A leg's fork swings on a 40 mm pin, with a needle bearing in each cheek. Something has to close the bearing's bore from outside. Measured from the cheek's outer face inward:

- The bore is 49.97 mm. Bearing and pin both end 3.5 mm below the face, and neither may be clamped.
- The cheek has four M6 threads on a 70 mm circle, 11 mm deep. The narrowest cheek is 88 mm wide, with a round end.
- Grease is pumped in here, through a flush funnel nipple: M6, with a head 3 mm high and 7 mm across flats.
- The part keeps grease in and splashes out, and stops the bearing from creeping out. It carries no leg load.
- Cables hang close by, so nothing may stand proud for them to catch on.

Eight per machine makes 96 a year.

This is a lid, so the shape follows its neighbours. I turn it from C45 bar: an 88 mm disc, as wide as the narrowest cheek, and 8 mm thick so that countersunk M6 heads sink in fully. An M6 × 16 screw then has 8 mm of thread in the cheek.

A spigot 49.91 mm in diameter and 3 mm long centres the cap in the bore. It ends 0.5 mm short of bearing and pin: close enough to keep the bearing in place, without clamping either.

The nipple goes in the middle, in an 11 mm counterbore 3 mm deep, so its head is flush and a socket still fits round it. The M6 thread runs right through, and grease comes out at the pin's end. Outer edges have 0.5 mm chamfers. Nothing is left for a cable to catch on.

The model, in CadQuery:

```python
"""Pin cap. The cheek's outer face is z = 0, and z points outward, so the spigot lies below zero."""

import cadquery as cq

SEAT_FIT = 0.03
PILOT_PLAY = 0.06
LEAD_IN = 1  # the chamfers on disc and spigot are half of this
GREASE_NIPPLE_D = 6
FUNNEL_HEAD = 3
FUNNEL_SEAT = 11
NEEDLE_BEARING_OD = 50
NEEDLE_SEAT = NEEDLE_BEARING_OD - SEAT_FIT
CAP_D = 88
CAP_T = 8
CAP_SPIGOT_H = 3
CAP_SCREW = 6
CAP_PCD = 70
METRIC = {4: (0.7, 3.3, 4.5, 7, 4, 3), 5: (0.8, 4.2, 5.5, 8.5, 5, 4), 6: (1, 5, 6.6, 10, 6, 5), 8: (1.25, 6.8, 9, 13, 8, 6),
          10: (1.5, 8.5, 11, 16, 10, 8), 12: (1.75, 10.2, 13.5, 18, 12, 10), 16: (2, 14, 17.5, 24, 16, 14)}
SUNK_HEAD = 2.24  # ISO 10642, times the thread

cap = (
    cq.Workplane("XY")
    .circle(CAP_D / 2)
    .extrude(CAP_T)
    .faces("<Z")
    .workplane()
    .circle((NEEDLE_SEAT - PILOT_PLAY) / 2)
    .extrude(CAP_SPIGOT_H)
    .faces("<Z or >Z")
    .edges()
    .chamfer(LEAD_IN / 2)
)
cap = (
    cap.faces(">Z")
    .workplane(origin=(0, 0, CAP_T))
    .polarArray(CAP_PCD / 2, 0, 360, 4)
    .cskHole(METRIC[CAP_SCREW][2], SUNK_HEAD * CAP_SCREW, 90)
)
# Counterbore and thread of a flush nipple, tapped right through
cap = (
    cap.faces(">Z")
    .workplane(origin=(0, 0, CAP_T))
    .cboreHole(GREASE_NIPPLE_D, FUNNEL_SEAT, FUNNEL_HEAD)
)

result = cap
```
